A planer's belt drive runs outside the machine's left side, and this piece closes the drive's inner side against fingers and carries the edge of a removable cover. Measured rearward and upward from the cutterhead's axis, the motor's axis is at (20, -661) mm and is moved 26 mm up or down to fit and tighten the belts; the pulley hubs that pass through are 48 mm in diameter at the cutterhead, inside a fixed sleeve of 54 mm bore and 60 mm outside, and 50 mm at the motor; M8 studs stand at (10, 69) and (10, -521), and the cover's rim has an outer radius of 75 mm about (20, 9) and (20, -671). Between the head's side, on which the piece lies, and the pulleys there are 16 mm. Lower down, the cabinet's wall stands 11 mm behind the piece; its opening, 100 mm wide and 144 mm high about the middle of the motor's travel, lets through the motor's nose, 88 mm in diameter. The yearly need is 600.

The head's side and the cover's rim meet this guard on flat faces, so its body is a flat sheet. I use 2 mm steel sheet, laser cut and painted. It leaves 14 mm to the pulleys.

The outline follows the cover's rim with 3 mm to spare all round, a radius of 78 mm at each end. The rim then lands on the sheet even if it sits slightly off, and no gap opens at the edge.

The cutterhead's hub never moves sideways, so it gets a round 54 mm hole that matches the sleeve's bore and leaves 3 mm round the hub. The sleeve is welded on behind it. The motor's hub does move. Its opening is an upright slot, 56 mm wide and 104 mm long, which leaves 3 mm at the sides and 1 mm at each end of the motor's travel. A round hole for that travel would leave 27 mm open all round the hub; the slot leaves that only above and below, though at either end of the travel it is 53 mm on one side.

On its own, the slot lets fingers in. They pass through the 11 mm between sheet and cabinet, and from the sheet's lower edge it is 36 mm to the slot and 16 mm more to the pulley, 52 mm in all, where ISO 13857 asks for 100 mm behind such a gap. So a collar of 10 x 3 mm flat steel is welded on behind, round the slot, 100 mm wide and 144 mm high inside, like the cabinet's opening. This clears the motor's nose over its whole travel, with 2 mm to spare at each end, and stops 1 mm from the cabinet's wall, which lets no finger through.

Two 9 mm holes take the M8 studs, with half a millimetre of play each way.

CAD program (CadQuery, mm):

```python
"""Belt guard. x runs rearward and y up from the floor, with the cutterhead's axis at (20, 941); z = 0 is the face toward the pulleys."""

import cadquery as cq

MOTOR = (-352, 40, 280)  # the shaft's shoulder; frame IEC 112M
MOTOR_TRAVEL = 26  # up to put the belts on, and down to take up their stretch
GUARD_R = 75
GUARD_Z = (270, 950)
GUARD_T = 2
SLEEVE_D = 60
SLEEVE_WALL = 3
COLLAR_W = 100  # inside, like the cabinet's opening for the motor's nose
COLLAR_H = 92 + 2 * MOTOR_TRAVEL
COLLAR_T = 3
COLLAR_DEPTH = 10  # of the 11 to the cabinet's wall; keeps fingers out of the motor's slot
STUDS = ((30, 1010), (30, 420))
HEAD_Z = 1024
CUTTER = (20, -83)

GUARD_W = 2 * (GUARD_R + 3)

result = (
    cq.Workplane("XY")
    .pushPoints([(MOTOR[1], sum(GUARD_Z) / 2)])
    .slot2D(GUARD_Z[1] - GUARD_Z[0] + GUARD_W, GUARD_W, 90)
    .extrude(GUARD_T)
    .pushPoints([MOTOR[1:]])
    .slot2D(52 + 2 * MOTOR_TRAVEL, 56, 90)
    .cutBlind(GUARD_T)
    .pushPoints([(CUTTER[0], HEAD_Z + CUTTER[1])])
    .circle(SLEEVE_D / 2 - SLEEVE_WALL)
    .cutBlind(GUARD_T)
    .pushPoints(STUDS)
    .circle(9 / 2)
    .cutBlind(GUARD_T)
    .union(
        cq.Workplane("XY", origin=(MOTOR[1], MOTOR[2], GUARD_T))
        .slot2D(COLLAR_H + 2 * COLLAR_T, COLLAR_W + 2 * COLLAR_T, 90)
        .slot2D(COLLAR_H, COLLAR_W, 90)
        .extrude(COLLAR_DEPTH)
    )
)
```
